Each robot has two mist heads, one per flank, and this is their body; one shape must serve both, 100,000 a year. Use the mist axis, with depth measured back from the face that lies on the chassis.

Inside, from the front: an ABS cap, flange 16 mm across, fills depth 0 to 1.2 and closes the head for good. Its collar, 13.8 mm across, reaches in to depth 2.0 and presses on the disc's front through a silicone ring of its own, open for the leads. The piezo disc, 13.8 x 0.7 mm, has its back at 3.5, on a silicone ring squeezed to 0.8 mm. Behind it sits a felt pad 7.4 mm across and 6 long, to be lightly pressed on the disc. Two thin leads come out at the disc's front.

Water arrives square to the axis at depth 6.9, by a 4 x 6 mm silicone tube with a 3 mm wick in it, at 0.01 bar. A screw post for a 2.2 mm screw ends level with the mist axis, 11.5 mm to one side, at depth 4.6, and points the same way as the tube. Clogged heads get swapped.

The cap is ABS and stays on, so the body is moulded in ABS too and the two are welded. It is a cup 16 mm across and 8.8 mm long, from depth 1.2 to 10.

A bore of 14 mm takes the disc, with a step at depth 4.3 for its silicone ring. Behind the step the chamber narrows to 10.8 mm and ends at 8.8. The pad would reach 9.5, so it is squeezed 0.7 mm against the disc.

The tube's spigot is 5.2 mm outside with a 0.2 mm barb, which stretches the 4 mm tube tight. Its 3.2 mm bore lets the wick through. A notch 2.6 mm wide, at 45° to the spigot, leads the wires out on the dry side.

One ear, 2 mm thick with a 2.4 mm hole, rests on the post. It sets the head's angle and holds it, so a clogged head comes off with one screw. Spigot and ear hole point the same way, so a single slide carries both core pins.

CAD program (CadQuery, mm):

```python
"""Spray holder. About the nozzle's axis, the mist going to +Z; the feed comes from +X."""

import cadquery as cq

SMALL_CLEAR = 2.4
HEAD_D = 16
HEAD_L = 10
CAP_T = 1.2
PIEZO = (13.8, 0.7)
SPRAY_SEAT = 4.3
SPRAY_PORT = 6.9
SPRAY_RING_GAP = 0.8
PIEZO_Z = SPRAY_RING_GAP - SPRAY_SEAT
HEAD_EAR, HEAD_EAR_T = (11.5, 4.6), 2  # its screw, beside the axis and behind the face
WATER_SPIGOT, SPIGOT_L, BARB = (3.2, 5.2), 6, 0.2  # bore and outside
LEAD_WAY, LEAD_NOTCH = 45, 2.6  # where the atomiser's leads leave the spray head


def spigot(root):
    """A barbed spigot for a water tube, along +X at the port's height, that stands on x = root."""
    r, tip = WATER_SPIGOT[1] / 2, root + SPIGOT_L
    return (
        cq.Workplane("XY", origin=(0, 0, -SPRAY_PORT))
        .polyline([(root - 1, 0), (root - 1, r), (tip - 2.2, r), (tip - 2.2, r + BARB), (tip, r - 0.1), (tip, 0)])
        .close()
        .revolve(360, (0, 0, 0), (1, 0, 0))
    )


def lead_notch():
    """For the atomiser's leads, on its dry side."""
    x0, z0 = PIEZO[0] / 2 - 2, PIEZO_Z + PIEZO[1]
    return (
        cq.Workplane("XY")
        .box(HEAD_D - x0, LEAD_NOTCH, -CAP_T - z0, centered=(False, True, False))
        .translate((x0, 0, z0))
        .rotate((0, 0, 0), (0, 0, 1), LEAD_WAY)
    )


r, seat = HEAD_D / 2, PIEZO[0] / 2 + 0.1
beside, behind = HEAD_EAR

body = (
    cq.Workplane("XZ")
    .polyline([(0, -HEAD_L), (r - 0.1, -HEAD_L), (r, -SPRAY_PORT), (r - 0.06, -CAP_T), (0, -CAP_T)])
    .close()
    .revolve(360, (0, 0, 0), (0, 1, 0))
)
cavity = (
    cq.Workplane("XZ")
    .polyline([(0, -CAP_T), (seat, -CAP_T), (seat, -SPRAY_SEAT), (5.4, -SPRAY_SEAT), (5.3, -HEAD_L + 1.2), (0, -HEAD_L + 1.2)])
    .close()
    .revolve(360, (0, 0, 0), (0, 1, 0))
)

# one screw clocks and holds the head, so that a furred one can be changed
ear = (
    cq.Workplane("XY")
    .box(HEAD_EAR_T, beside + 3 + 1 - r, SPRAY_PORT + 1.5 - CAP_T - 0.4, centered=False)
    .translate((0, -beside - 3, -SPRAY_PORT - 1.5))
)
screw = cq.Workplane("YZ").center(-beside, -behind).circle(SMALL_CLEAR / 2).extrude(HEAD_EAR_T)
bore = cq.Workplane("YZ", origin=(4, 0, -SPRAY_PORT)).circle(WATER_SPIGOT[0] / 2).extrude(r + SPIGOT_L - 4)

result = (
    body.union(spigot(r))
    .union(ear)
    .cut(cavity)
    .cut(screw)
    .cut(bore)
    .cut(lead_notch())
)
```
